900 a year of these tie a slide to its toothed drive belt, on level and upright axes alike. Datum: the pulleys' centre line (x 0) on the rail floor (z 0), y along the belt.

The belt is HTD 3M, 9 wide. Its straight run lies at z 2 to 11, with its back 1.2 thick from x 9.15 to 10.35 and the teeth facing x 0. A bought toothed jaw, 29 long, 9 high and 3.65 thick, meshes with it from inside. The jaw has two conical dimples in its back, at y ±4.5 and z 6.5.

The slide's underside is at z 13, with 3.4 holes at (2, ±10). The return run passes at x −9, and a guide block starts at x 14.5.

The motor can pull with 125 N. At each end of travel the piece runs against a jacketed pin of 12 diameter on x 0, and the distance between the pins asks for a length of 30.

The piece must grip a belt without cutting it, between a guide block and the belt's return run. It is milled from 6061-T6, 17 × 30 × 11.5.

A channel open at the bottom takes belt and jaw together. Two M3 cone-point screws go through the 8 mm inner wall into the jaw's dimples. They press the teeth home and squeeze the belt's back against the 3.65 outer wall. The jaw spans nine teeth, so 125 N is 14 N a tooth.

The channel is open at both ends and can be sawn in two cuts. Its roof is 1.8 thick, and is the weak spot: the jaw screws bend it open on an arm of 5.6. Over 30 of length it yields (276 MPa) at about 760 N from both screws together, but an M3 set screw at its usual 0.9 N m presses with about 1500 N alone. There is no room for a thicker roof between belt and slide, so the jaw screws are tightened with a torque screwdriver to 0.1 N m each, with thread locker. That gives about 330 N together and 120 MPa in the roof, and still outweighs the belt's 125 N, which can wedge the teeth apart with no more than that.

Two M3 threads at (2, ±10) run the full height and hold it under the slide. They lie 5.5 from the jaw screws along y, so 2.5 of metal remains between the holes. The flat ends are the stop faces. The outer side at x 14 clears the guide block by 0.5.

The model, in build123d:

```python
"""Belt clamp. Two cone-point screws drive a toothed jaw into the belt, and squeeze it against the channel's outer wall"""

import math
from build123d import *

DOWN = (0, 0, -1)
RIGHT = (1, 0, 0)
BOTH = (-1, 1)
CUT = Mode.SUBTRACT
BLOCK_H = 13
PULLEY_D = 18.3
BELT_T = 1.2
BELT_Z = (2, 11)
CLAMP_L, CLAMP_ROOF, CLAMP_SCREWS = 30, BELT_Z[1] + 0.2, [(2, -10), (2, 10)]
CLAMP_X = (-3, 14)
CLAMP_CHANNEL = (5, PULLEY_D / 2 + BELT_T)
JAW_SCREWS = [(s * 4.5, sum(BELT_Z) / 2) for s in BOTH]


def pair(half, middle=0):
    return middle - half, middle + half


def on_z(z, points):
    return [(x, y, z) for x, y in points]


def on_x(x, points):
    return [(x, y, z) for y, z in points]


def outline(points):
    """A face through (x, y) or (x, y, corner radius)."""
    corners = []
    for before, here, after in zip(points[-1:] + points[:-1], points, points[1:] + points[:1]):
        p, r = Vector(*here[:2]), here[2] if len(here) > 2 else 0
        u, v = (Vector(*before[:2]) - p).normalized(), (Vector(*after[:2]) - p).normalized()
        half = math.radians(u.get_angle(v)) / 2
        corners.append([p + u * (r / math.tan(half)), p + (u + v).normalized() * (r / math.sin(half) - r), p + v * (r / math.tan(half))] if r else [p])
    edges = []
    for here, after in zip(corners, corners[1:] + corners[:1]):
        if len(here) == 3:
            edges.append(Edge.make_three_point_arc(*here))
        if (after[0] - here[-1]).length > 1e-6:
            edges.append(Edge.make_line(here[-1], after[0]))
    return Face(Wire(edges))


def rectangle(us, vs, r=0):
    return [(us[0], vs[0], r), (us[1], vs[0], r), (us[1], vs[1], r), (us[0], vs[1], r)]


def prism(axis, span, *outlines, mode=Mode.ADD):
    """Extrudes outlines along an axis: (y, z) along X, (x, z) along Y, (x, y) along Z."""
    low, high = sorted(span)
    plane = {"X": Plane.YZ.offset(low), "Y": Plane.XZ.offset(-high), "Z": Plane.XY.offset(low)}[axis]
    extrude([plane * outline(o) for o in outlines], amount=high - low, dir=plane.z_dir, mode=mode)


def block(xs, ys, zs, r=0, mode=Mode.ADD):
    prism("Z", zs, rectangle(xs, ys, r), mode=mode)


def facing(point, way):
    return Plane(point, z_dir=way).location


def rod(points, way, d, length, mode=Mode.ADD):
    with Locations(*[facing(p, way) for p in points]):
        Cylinder(d / 2, length, align=(Align.CENTER, Align.CENTER, Align.MIN), mode=mode)


def drill(points, way, d, depth):
    rod(points, way, d, depth, CUT)


with BuildPart() as part:
    block(CLAMP_X, pair(CLAMP_L / 2), (1.5, BLOCK_H))
    block(CLAMP_CHANNEL, pair(CLAMP_L), (0, CLAMP_ROOF), mode=CUT)
    drill(on_z(BLOCK_H, CLAMP_SCREWS), DOWN, 3, BLOCK_H)
    drill(on_x(CLAMP_X[0], JAW_SCREWS), RIGHT, 3, CLAMP_CHANNEL[0] - CLAMP_X[0])  # jaw screws: 0.1 N m each, with thread locker; more can bend the roof open

result = part.part
```
